This gear turns the arm of a micro servo and the sensor under it. Heights are in mm from the fixed thrust seat on which it rests.

The driving pinion has 8 teeth, module 0.2, 25°, shift +0.35. It is 3.1 away, spans −0.1 to 2.25, and needs a 23-tooth wheel. The cover's underside is at 2.35, with a 3.35 bearing bore up to 4.0. Opposite the pinion, a 210° pocket of radius 2.4 rises to 3.0; its ends must limit travel to 180°.

From below comes the sensor's steel shaft, 1.2 across, 1.0 across its flat, ending at 2.4. Lower down, from −4.5 to −3.5, it runs in a fixed 1.23 bore. It must follow without play. The arm's 20-tooth socket, 3.16 over tips and 2.86 at roots, spans 4.5 to 6.0, with a 1.85 bore above to 6.7. Its 1.2 screw reaches down to 3.45.

Stall torque is 8.0 mN m, and the link pulls 1.4 N sideways. Annual need: 300,000, for indoor use.

One acetal moulding joins wheel, bearing, stop and arm seat, so no joint between them can slip. At stall the teeth carry 8.0 / 2.3 = 3.5 N, over a face 2.2 mm wide.

The journal is 3.3 mm across. Its 0.05 mm of play allows for swelling when the shaft and the arm's screw go in. The sensor's shaft presses into a D-shaped socket, 0.02 mm tight on the round and across the flat, so the reading has no play. The socket ends 0.4 mm below the screw's pilot hole.

The stop is a 30° lug among teeth that never reach the pinion. It stands 0.6 mm above the wheel, in the pocket: 210° less 30° leaves 180°.

Above the journal is a 20-tooth spline, 3.2 mm over its tips, which makes the arm's socket 0.04 mm tight. The screw forms its thread in a 0.96 mm pilot. The gate lies in a well under the lug.

The model, in CadQuery:

```python
"""Output gear. Its underside lies on z = 0; the Z_ constants count from the servo's bottom, where the thrust seat is at 16.8."""

import math
import cadquery as cq

LEAD_IN = 0.1
Z_TOP = 20.8
TIP_ROOM = 0.55
MESHES = [(0.12, 9, 29), (0.15, 9, 29), (0.15, 9, 29), (0.15, 9, 29), (0.2, 8, 23)]
PRESSURE_ANGLE, SHIFT = 25, 0.35  # pinions are shifted outward, wheels inward
PINION_ADDENDUM, WHEEL_ADDENDUM, ROOT_CLEARANCE = 0.9, 1.2, 0.2  # in modules
BACKLASH = 0.02  # lets the centres close by all that the seats may stray, before the teeth bind
END_PLAY = 0.05
HEAD_ROOM = 0.1
GEAR_MOUTH_DEPTH = 0.3
GATE_R = [1, 1.2, 1.3, 1.3, 1.6]  # pin gate under gears 1 to 4 and the output gear, between the thrust seat and the rim
GATE_WELL_D, GATE_WELL_DEPTH, GATE_PIP_D, GATE_PIP_H = 0.6, 0.2, 0.3, 0.1
Z_OUTPUT, OUTPUT_FACE = 16.85, 2.2
JOURNAL_D = 3.3
SPLINE_D, Z_SPLINE_TOP = 3.2, 22.8
SPLINE_ROOT_D, SPLINE_TEETH = 2.9, 20
TIP_D, TIP_H = 1.75, 0.6
LUG_R = 2.3
LUG_H = 0.6
LUG_ANGLE = 30
Z_HORN = 21.3
HORN_H = 2.95
HORN_SCREW_D = 1.2
HORN_SCREW_L = 4
HORN_PILOT_D = 0.96
POT_SHAFT_D = 1.2
POT_FLAT = 1
Z_POT_SHAFT_TOP = 19.2
POT_SHAFT_PRESS = 0.02  # on the round and across the flat, so that the feedback has no play


def level(z):
    return cq.Workplane("XY", origin=(0, 0, z))


def polar(radius, degrees):
    return radius * math.cos(math.radians(degrees)), radius * math.sin(math.radians(degrees))


def teeth(module, count, shift, addendum, dedendum):
    """Outline of an involute spur gear with fully rounded roots and a tooth on +X."""
    alpha = math.radians(PRESSURE_ANGLE)
    pitch_r = module * count / 2
    base_r, tip_r, root_r = pitch_r * math.cos(alpha), pitch_r + module * (addendum + shift), pitch_r - module * (dedendum - shift)
    thickness = module * (math.pi / 2 + 2 * shift * math.tan(alpha)) - BACKLASH / 2

    def half_angle(r):
        roll = math.acos(min(1, base_r / r))
        return math.degrees(thickness / (2 * pitch_r) + math.tan(alpha) - alpha - math.tan(roll) + roll)

    half_gap = math.radians(180 / count - half_angle(base_r))
    foot_r = root_r * math.cos(half_gap) / (1 - math.sin(half_gap))
    flank = [foot_r + (tip_r - foot_r) * part for part in (0, 0.15, 0.35, 0.65, 1)]
    outline = level(0).moveTo(*polar(foot_r, -half_angle(foot_r)))
    for k in range(count):
        at, following = 360 * k / count, 360 * (k + 1) / count
        rising = [polar(r, at - half_angle(r)) for r in flank]
        falling = [polar(r, at + half_angle(r)) for r in reversed(flank)]
        outline = (
            outline.threePointArc(rising[1], rising[2])
            .threePointArc(rising[3], rising[4])
            .lineTo(*falling[0])
            .threePointArc(falling[1], falling[2])
            .threePointArc(falling[3], falling[4])
            .threePointArc(polar(root_r, (at + following) / 2), polar(foot_r, following - half_angle(foot_r)))
        )
    return outline.close()


def wheel_teeth(mesh):
    module, _, count = MESHES[mesh]
    return teeth(module, count, -SHIFT, WHEEL_ADDENDUM, PINION_ADDENDUM + ROOT_CLEARANCE)


def spline(z):
    """Serration of the output shaft, with a tooth on +X."""
    step, tip_r, root_r = 360 / SPLINE_TEETH, SPLINE_D / 2, SPLINE_ROOT_D / 2
    outline = level(z).moveTo(*polar(tip_r, -0.15 * step))
    for k in range(SPLINE_TEETH):
        outline = (
            outline.threePointArc(polar(tip_r, k * step), polar(tip_r, (k + 0.15) * step))
            .lineTo(*polar(root_r, (k + 0.4) * step))
            .threePointArc(polar(root_r, (k + 0.5) * step), polar(root_r, (k + 0.6) * step))
            .lineTo(*polar(tip_r, (k + 0.85) * step))
        )
    return outline.close()


def sector(radius, angle):
    """A sector about +X."""
    return (
        level(0)
        .lineTo(*polar(radius, -angle / 2))
        .threePointArc((radius, 0), polar(radius, angle / 2))
        .close()
    )


def d_shaft(diameter, across_flat):
    """Section of a shaft at its flat, or of its socket."""
    radius = diameter / 2
    flat_x = across_flat - radius
    half_flat = math.sqrt(radius**2 - flat_x**2)
    return level(0).moveTo(flat_x, half_flat).threePointArc((-radius, 0), (flat_x, -half_flat)).close()


def gate_well(radius):
    """Cutter for the well that keeps the gate's pip under a wheel's face"""
    well = cq.Workplane(obj=cq.Solid.makeCone(GATE_WELL_D / 2, GATE_WELL_D / 2 - END_PLAY, GATE_WELL_DEPTH))
    pip = level(GATE_WELL_DEPTH - GATE_PIP_H).circle(GATE_PIP_D / 2).extrude(GATE_PIP_H)
    return well.cut(pip).translate((radius, 0, 0))


journal_top, spline_top = Z_TOP - LEAD_IN - Z_OUTPUT, Z_SPLINE_TOP - Z_OUTPUT
journal = level(0).circle(JOURNAL_D / 2).extrude(journal_top).faces(">Z").edges().chamfer(LEAD_IN / 2.5)
# stop lug, among the teeth that never mesh
lug = sector(LUG_R, LUG_ANGLE).extrude(OUTPUT_FACE + LUG_H).rotate((0, 0, 0), (0, 0, 1), 180)
gear = (
    wheel_teeth(4)
    .extrude(OUTPUT_FACE)
    .union(journal)
    .union(lug)
    .union(spline(journal_top).extrude(spline_top - journal_top))
    .union(level(0).circle(TIP_D / 2).extrude(spline_top + TIP_H))
)
gear = (
    gear.faces(">Z")
    .workplane(origin=(0, 0, spline_top + TIP_H))
    .cskHole(HORN_PILOT_D, HORN_SCREW_D, 90, Z_SPLINE_TOP + TIP_H - (Z_HORN + HORN_H - HORN_SCREW_L) + TIP_ROOM)
)
# socket for the potentiometer's shaft, which stays clear of its floor
socket = d_shaft(POT_SHAFT_D - POT_SHAFT_PRESS, POT_FLAT - POT_SHAFT_PRESS).extrude(Z_POT_SHAFT_TOP + HEAD_ROOM - Z_OUTPUT)
mouth = cq.Workplane(obj=cq.Solid.makeCone(POT_SHAFT_D / 2 + LEAD_IN, POT_FLAT - POT_SHAFT_D / 2 - END_PLAY, GEAR_MOUTH_DEPTH))

result = gear.cut(socket).cut(mouth).cut(gate_well(-GATE_R[-1]))
```
